We need 400 a year of a cross member that spans a drone's two rails and holds a floor plate and a deck plate apart. The rails' inner faces are 280 mm apart, and the plates 40 mm.

Measured from the middle of the span, M4 bolts pass down through deck, member and floor at ±46 mm, and M5 bolts at ±124 mm, all on one line. Round each bolt stands an aluminium sleeve, 8 mm outside and 38.5 mm long, with its top against the deck. The bolts are tightened fully and must not squash the member.

To one side of the bolt line a sealed housing begins 13.5 mm away; to the other a battery pack begins 20 mm away. On the housing's side each rail also carries a plastic cable guard, which begins 13 mm from the bolt line and reaches 5 mm in from the rail's inner face. The member sits outdoors in spray.

Between the plates this is a spacer and a tie, so a piece of box section does the job: 25 x 40 x 1.5 mm in 6061-T6, sawn to 280 mm, drilled in a jig and anodised. Its 40 mm height sets the plates' distance directly. At 25 mm wide it leaves 1 mm to the housing and 0.5 mm to the cable guards.

Bolting through a hollow section would pull its walls together. Each hole is therefore 8.2 mm in the top wall only, so that the sleeve drops through and stands on the inside of the lower wall: 38.5 mm of sleeve and 1.5 mm of wall make up the 40 mm. The clamping force runs down the sleeve. The lower wall has plain clearance holes, 4.5 mm for the M4 bolts and 5.5 mm for the M5.

The part in build123d (millimetres):

```python
"""Bay member."""

import math
from collections import namedtuple
from build123d import *

UP = (Align.CENTER, Align.CENTER, Align.MIN)
NZ = (0, 0, -1)
SIDES = (-1, 1)  # left, right
PITCH = {3: 0.5, 4: 0.7, 5: 0.8, 6: 1.0, 10: 1.0}  # ISO metric coarse; M10 is fine
CLEAR = {3: 3.4, 4: 4.5, 5: 5.5, 6: 6.6}  # ISO 273 medium
Hole = namedtuple("Hole", "kind d at along depth lead", defaults=(0,))  # kind: drill, flat, ream, bore, tap or blind tap


def tan(degrees):
    return math.tan(math.radians(degrees))


BOX_W, BOX_H, BOX_WALL, BOX_R = 25, 40, 1.5, 1.5  # stock box section of rails and members
RAIL_Y = 152.5
RAIL_IN = RAIL_Y - BOX_W / 2
SLEEVE_HOLE = 8.2
MEMBER_BOLT_Y = 46
CORNER_BOLT_Y = 124


def facing(at, way, x=None):
    """The place at a point whose z axis points that way."""
    return Location(Plane(tuple(at), x_dir=x, z_dir=tuple(way)))


def rod(d, at, along, length, mode=Mode.ADD):
    with Locations(facing(at, along)):
        Cylinder(d / 2, length, align=UP, mode=mode)


def cut_holes(holes):
    for hole in holes:
        rod(hole.d, hole.at, hole.along, hole.depth, Mode.SUBTRACT)
        if hole.kind == "blind tap":
            rod(hole.d - PITCH[hole.d], hole.at, hole.along, hole.depth + 3 * PITCH[hole.d], Mode.SUBTRACT)
        if hole.lead:
            with Locations(facing(hole.at, hole.along)):
                Cone(hole.d / 2 + hole.lead, hole.d / 2, hole.lead, align=UP, mode=Mode.SUBTRACT)


def across(d, x, size, way=NZ, y=0, z=0):
    """A drilled hole right through a tube of that size that lies along x."""
    return Hole("drill", d, (x, y - way[1] * size / 2, z - way[2] * size / 2), way, size)


def sleeved(d, x, y=0):
    """A bolt's hole down through a rail or member, opened out in the top wall for its sleeve."""
    return [across(CLEAR[d], x, BOX_H, y=y), Hole("drill", SLEEVE_HOLE, (x, y, BOX_H / 2), NZ, BOX_WALL)]


MEMBER_HOLES = [hole for s in SIDES for hole in sleeved(4, s * MEMBER_BOLT_Y)]
BAY_MEMBER_HOLES = [*MEMBER_HOLES, *[hole for s in SIDES for hole in sleeved(5, s * CORNER_BOLT_Y)]]
width = BOX_W
height = BOX_H
start = -RAIL_IN
end = RAIL_IN
holes = BAY_MEMBER_HOLES
mitre = 0

with BuildPart() as tube:
    with BuildSketch(Plane.YZ.offset(start - width)):
        RectangleRounded(width, height, BOX_R)
        Rectangle(width - 2 * BOX_WALL, height - 2 * BOX_WALL, mode=Mode.SUBTRACT)
    extrude(amount=end - start + 2 * width)
    with BuildSketch():
        lean = width * tan(mitre)
        Polygon((start - lean, -width), (end + lean, -width), (end - lean, width), (start + lean, width), align=None)
    extrude(amount=height, both=True, mode=Mode.INTERSECT)
    cut_holes(holes)

result = tube.part
```
